This gear drives the hollow input of a robot's base reducer. It meshes with a hardened motor pinion of module 2 and 17 teeth on 81 mm centres, at up to 1,200 rpm in gear oil, and carries 35 N m at peak in both directions. The reducer's input ends in a hub of 84 mm outside diameter, with six M5 threads on a 70 mm circle and a 46 mm bore. A fixed cable tube of 40 mm diameter passes up through the middle. Above the hub's end there are 22 mm to the room's ceiling. Play in the mesh shows in the picture, so the gear must run true to the hub. Sixty a year.

Centres of 81 mm at module 2 leave 64 teeth for the gear, 132 mm over the tips. At 35 N m the tooth force is 35/0.064 = 550 N, light for an 18 mm face, so wear and running true matter more than strength.

I turn the blank from a sawn slice of 42CrMo4, drill and hob it, then harden the teeth by induction. A recess of 84 mm, 2 mm deep, centres the gear on the hub; it is ground after hardening, so distortion doesn't end up as runout.

The 48 mm bore clears the cable tube by 4 mm all round. Six M5 screws sit in counterbores 6 mm deep, so nothing stands above the face, which ends 6 mm below the ceiling. At 6 kN each and a friction of 0.1 they hold 6 × 6,000 × 0.1 × 0.035 = 126 N m.

The part in CadQuery (millimetres):

```python
"""A1 gear. z points up from its lower face, which lies 2 below the hub's end."""

import math
import cadquery as cq

CLEAR = {5: 5.5}  # ISO 273 medium
LEAD = 0.5


def polar(r, angle):
    return r * math.cos(math.radians(angle)), r * math.sin(math.radians(angle))


def circle_of(pcd, count):
    return [polar(pcd / 2, 180 / count + k * 360 / count) for k in range(count)]


A1_HUB_D = 84
A1_HUB_BOLTS = circle_of(70, 6)

MODULE, TEETH, FACE, BACKLASH = 2, 64, 18, 0.12
TIP = MODULE * (TEETH + 2) / 2
GEAR_RECESS, A1_GEAR_BORE = 2, 48


def toothed():
    """Involute teeth of 20 degrees; one stands on +x."""
    pitch, root = MODULE * TEETH / 2, TIP - 2.25 * MODULE
    base = pitch * math.cos(math.radians(20))

    def half(r):
        roll = math.acos(min(1, base / r))
        return math.degrees((math.pi * MODULE - 2 * BACKLASH) / (4 * pitch) + math.tan(math.radians(20)) - math.radians(20) - math.tan(roll) + roll)

    start = max(root + 0.3 * MODULE, base)
    radii, step = [start + (TIP - start) * k / 2 for k in range(3)], 360 / TEETH
    sketch = cq.Workplane("XY", origin=(0, 0, -1)).moveTo(*polar(root, -half(start)))
    for k in range(TEETH):
        up, down = ([polar(r, k * step + s * half(r)) for r in radii] for s in (-1, 1))
        sketch = (
            sketch.lineTo(*up[0])
            .threePointArc(up[1], up[2])
            .threePointArc(polar(TIP, k * step), down[2])
            .threePointArc(down[1], down[0])
            .lineTo(*polar(root, k * step + half(start)))
            .threePointArc(polar(root, (k + 0.5) * step), polar(root, (k + 1) * step - half(start)))
        )
    return sketch.close().extrude(FACE + 2)


def gear_blank(bore, hub):
    """A ring gear, centred by a recess on the reducer's input."""
    r = TIP + 0.01
    profile = [
        (bore / 2, GEAR_RECESS),
        (hub / 2, GEAR_RECESS),
        (hub / 2, LEAD),
        (hub / 2 + LEAD, 0),
        (r - LEAD, 0),
        (r, LEAD),
        (r, FACE - LEAD),
        (r - LEAD, FACE),
        (bore / 2, FACE),
    ]
    return cq.Workplane("XZ").polyline(profile).close().revolve(360, (0, 0, 0), (0, 1, 0))


result = (
    gear_blank(A1_GEAR_BORE, A1_HUB_D)
    .intersect(toothed())
    .faces(">Z")
    .workplane(origin=(0, 0, 0))
    .pushPoints(A1_HUB_BOLTS)
    .cboreHole(CLEAR[5], 9.5, 6)
)
```
